I need a hold-down for a pair of batteries that lie on their sides, 40 mm apart, terminals facing each other. It is taken off at every battery change, from above, while the terminals below may be live.

The datum is the midpoint between two M4 threads in a fixed steel seat 38.5 mm wide, with x along the gap. The threads are at x = ±26. The batteries run from x = -86 to 65, with their edges at y = ±20 and their tops 4 mm below the seat. Their bases, at y = ±114, stand 0.75 mm inside fixed fences that reach 17 mm up them. Two foam pads, 86 x 12 mm and 6 mm thick, stick to the underside of your part, centred at x = -37, y = ±27; the seat's height sets their squeeze. The lid is 8.6 mm above the seat.

In a 10 g shock each battery pushes up with 250 N. The same part has to serve the left and the right pair. Make it for 4,000 a year, indoor use.

Anything with a bent edge could dip towards the terminals as it is lifted out, so this is a flat plate. Its two long sides are alike, so it also turns round to serve the other pair.

It runs from x = -82 to 36 and is 66 mm wide over the pads, where it laps the batteries by 13 mm. Beyond the pads it narrows to 20 mm round the outer screw. The corners are rounded to 3 mm. Two 4.8 mm holes take the M4 screws.

The pads push up 27 mm from the screw line. On that line the plate is 118 mm long less two holes, so 2 mm DC01 steel sees 250 x 27 / (108 x 2²/6) = 94 MPa if the whole length shares the load, and more near the inner screw. In 1.5 mm the stress would be 1.8 times as high and come close to yield.

The plate, a washer and a pan head take 5.6 mm of the 8.6 under the lid. It is laser cut, tumbled and powder coated.

The part in FreeCAD (millimetres):

```python
"""Battery clamp. Lies above two batteries and presses their terminal ends down. A base can't swing up from under it: its lower edge jams on the fence.
The origin is on the underside, midway along the pads: x = 0 here is x = -37 from the midpoint between the threads."""

import FreeCAD as App
import Part
from FreeCAD import Vector

THICK = 2
CORNER_R = 3  # corners of the outline
M4_CLEAR = 4.8
ROW_GAP = 40
SPACER_X = 125
SPACER_NUT_X = 26
CLAMP_X, CLAMP_L, CLAMP_LAP, CLAMP_TAIL = 88, 90, 13, 10
SIDES = (-1, 1)
CLAMP_HOLES = [(SPACER_X - CLAMP_X + k * SPACER_NUT_X, 0) for k in SIDES]

side, tail = ROW_GAP / 2 + CLAMP_LAP, CLAMP_HOLES[1][0] + CLAMP_TAIL
outline = [
    (-CLAMP_L / 2, -side),
    (CLAMP_L / 2, -side),
    (tail, -CLAMP_TAIL),
    (tail, CLAMP_TAIL),
    (CLAMP_L / 2, side),
    (-CLAMP_L / 2, side),
]
points = [Vector(x, y, 0) for x, y in outline]
clamp = Part.Face(Part.makePolygon(points + points[:1])).extrude(Vector(0, 0, THICK))
clamp = clamp.makeFillet(CORNER_R, [e for e in clamp.Edges if e.BoundBox.ZLength > THICK / 2])
clamp = clamp.cut([Part.makeCylinder(M4_CLEAR / 2, THICK, Vector(x, y, 0)) for x, y in CLAMP_HOLES])

result = clamp
Part.show(result)
```
